Seal the joint between a servo motor's encoder chamber and its cover, to IP54 in paper dust, with the casing at up to 100 °C. Positions are from the motor axis, x across, y up.

The chamber's rim is 139 mm each way, its corners hollowed to 14.5 mm radius about (±59, ±59) and its sides crowned by 3.5 mm. The land is 3 mm wide, 4.5 mm along the top. Four 6 mm ribs at x = ±6.2 and ±28.8, down to y = 58.5, end flush with it.

The cover, an unmachined casting, stops 1.35 mm off the rim on pads of 7 mm radius about (±44.5, ±69.5). M4 screws at (±40.5, ±65.5) enter 8.5 mm bosses. Two lips on the cover lie 0.3 mm inside the chamber's side walls.

The cover comes off for encoder changes; nothing may drop out. 10,000 a year.

Four corner screws and an unmachined cover call for a seal that yields easily. I use 2 mm closed-cell silicone sponge, which stands 100 °C. Solid rubber squeezed as far would push much harder and could bow the cover between screws 131 mm apart.

The 1.35 mm gap squeezes the sponge by 0.65 mm, or about a third. If the cover stands 0.2 mm further off at mid-span, 0.45 mm is left, still 22%.

The outline follows the rim and the inner edge follows the chamber's mouth, so the cover's lips locate the gasket. Four lobes cover the rib ends. Each corner is cut away at 7.2 mm radius, 0.2 mm clear of the pad, so the cover still stops on metal. The 4.2 mm screw openings run into these cut-outs. Foam 2.15 mm wide passes inside each screw and keeps water that follows the thread out of the chamber.

It is cut on a steel-rule die. Adhesive on one face holds it to the cover when that comes off.

CAD program (FreeCAD, mm):

```python
"""Cover gasket."""

import FreeCAD as App
import Part
from FreeCAD import Vector
from math import atan2, degrees, hypot, radians, sqrt, tan

FLANGE = 140
HALF = FLANGE / 2
SEAM = 120
REAR_END = 181
NOTCH, NOTCH_R, EDGE_R = 45, 14, 3  # hollow corners behind the bolts
SIDE_FLAT, SIDE_DROP = 15, 3.5  # crowned sides
DRAFT = 0.5  # the outside narrows toward the seam
WALL = 3.5
TOP_WALL = 5
COVER_SCREWS = (81, 131)
COVER_BOSS = 8.5
COVER_PAD = 7
ROOF_RIB_W, ROOF_RIB_Y = 6, 58.5
FOAM_T = 2
PORT_X = 17.5
BASE_SCREWS = 22.6

X, Y, Z = Vector(1, 0, 0), Vector(0, 1, 0), Vector(0, 0, 1)


def body_section(inset=0, offset=0):
    """The right half of the body's section, FOAM_T thick."""
    half, notch = HALF - inset, NOTCH - inset
    notch_r = NOTCH_R + inset

    # The crowned side is an arc, tangent to the flat and through the brow
    drop = SIDE_DROP * ((notch - SIDE_FLAT) / (NOTCH - SIDE_FLAT)) ** 2
    rise = notch - SIDE_FLAT
    side_r = (drop**2 + rise**2) / (2 * drop)
    side_x = half - side_r
    brow_y = notch - EDGE_R
    brow_x = side_x + sqrt((side_r - EDGE_R) ** 2 - (brow_y - SIDE_FLAT) ** 2)
    angle = degrees(atan2(brow_y - SIDE_FLAT, brow_x - side_x))

    right, top = half + offset, half + offset
    step = notch + offset
    edges = [
        Part.makeLine(Vector(0, 0, 0), Vector(right, 0, 0)),
        Part.makeLine(Vector(right, 0, 0), Vector(right, SIDE_FLAT, 0)),
        Part.makeCircle(side_r + offset, Vector(side_x, SIDE_FLAT, 0), Z, 0, angle),
        Part.makeCircle(EDGE_R + offset, Vector(brow_x, brow_y, 0), Z, angle, 90),
        Part.makeLine(Vector(brow_x, step, 0), Vector(notch + notch_r, step, 0)),
        Part.makeCircle(notch_r - offset, Vector(notch + notch_r, notch + notch_r, 0), Z, 180, 270),
        Part.makeLine(Vector(step, notch + notch_r, 0), Vector(step, half - EDGE_R, 0)),
        Part.makeCircle(EDGE_R + offset, Vector(notch - EDGE_R, half - EDGE_R, 0), Z, 0, 90),
        Part.makeLine(Vector(notch - EDGE_R, top, 0), Vector(0, top, 0)),
        Part.makeLine(Vector(0, top, 0), Vector(0, 0, 0)),
    ]
    quarter = Part.Face(Part.Wire(edges)).extrude(Vector(0, 0, FOAM_T))
    return quarter.fuse(quarter.mirror(Vector(0, 0, 0), Y)).removeSplitter()


def rim_section(z):
    """The body's outline at z."""
    return body_section(offset=(abs(z - SEAM) - SEAM) * tan(radians(DRAFT)))


def cylinders(radius, x, y):
    """Two upright cylinders, at y and -y."""
    return [Part.makeCylinder(radius, FOAM_T, Vector(x, side * y, 0)) for side in (-1, 1)]


def upright_edges(shape):
    return [e for e in shape.Edges if abs(e.CenterOfMass.z - FOAM_T / 2) < 1e-4]


def chamber_section():
    """The right half of the encoder chamber, with two bosses for the cover, and ribs that keep the connectors' screw holes blind."""
    chamber = body_section(WALL)
    chamber = chamber.cut(Part.makeBox(HALF, 2 * TOP_WALL, FOAM_T, Vector(0, HALF - TOP_WALL, 0)))
    screw_x, screw_y = COVER_SCREWS[0] / 2, COVER_SCREWS[1] / 2
    for boss in cylinders(COVER_BOSS / 2, screw_x, screw_y):
        chamber = chamber.cut(boss)
    chamber = chamber.removeSplitter()
    corners = [
        e
        for e in upright_edges(chamber)
        if abs(hypot(e.CenterOfMass.x - screw_x, abs(e.CenterOfMass.y) - screw_y) - COVER_BOSS / 2) < 1e-3
    ]
    chamber = chamber.makeFillet(1.5, corners)

    r = ROOF_RIB_W / 2
    ribs = (PORT_X - BASE_SCREWS / 2, PORT_X + BASE_SCREWS / 2)
    for x in ribs:
        start, end = Vector(x - r, ROOF_RIB_Y + r, 0), Vector(x + r, ROOF_RIB_Y + r, 0)
        tip = Part.Arc(start, Vector(x, ROOF_RIB_Y, 0), end).toShape()
        sides = Part.makePolygon([end, Vector(x + r, HALF, 0), Vector(x - r, HALF, 0), start])
        rib = Part.Face(Part.Wire([tip] + sides.Edges)).extrude(Vector(0, 0, FOAM_T))
        chamber = chamber.cut(rib)
    corners = [
        e
        for e in upright_edges(chamber)
        if abs(e.CenterOfMass.y - (HALF - TOP_WALL)) < 1e-3
        and any(abs(abs(e.CenterOfMass.x - x) - r) < 1e-3 for x in ribs)
    ]
    return chamber.makeFillet(1.5, corners)


def pad_section(play=0):
    """The corners at which the cover bears on the rim."""
    return cylinders(COVER_PAD + play, NOTCH - 0.5, HALF - 0.5)


# The right half, then its mirror image
part = rim_section(REAR_END).cut(chamber_section())
for hole in cylinders(4.2 / 2, COVER_SCREWS[0] / 2, COVER_SCREWS[1] / 2):
    part = part.cut(hole)
for pad in pad_section(0.2):
    part = part.cut(pad)
part = part.fuse(part.mirror(Vector(0, 0, 0), X)).removeSplitter()

result = part
Part.show(result)
```
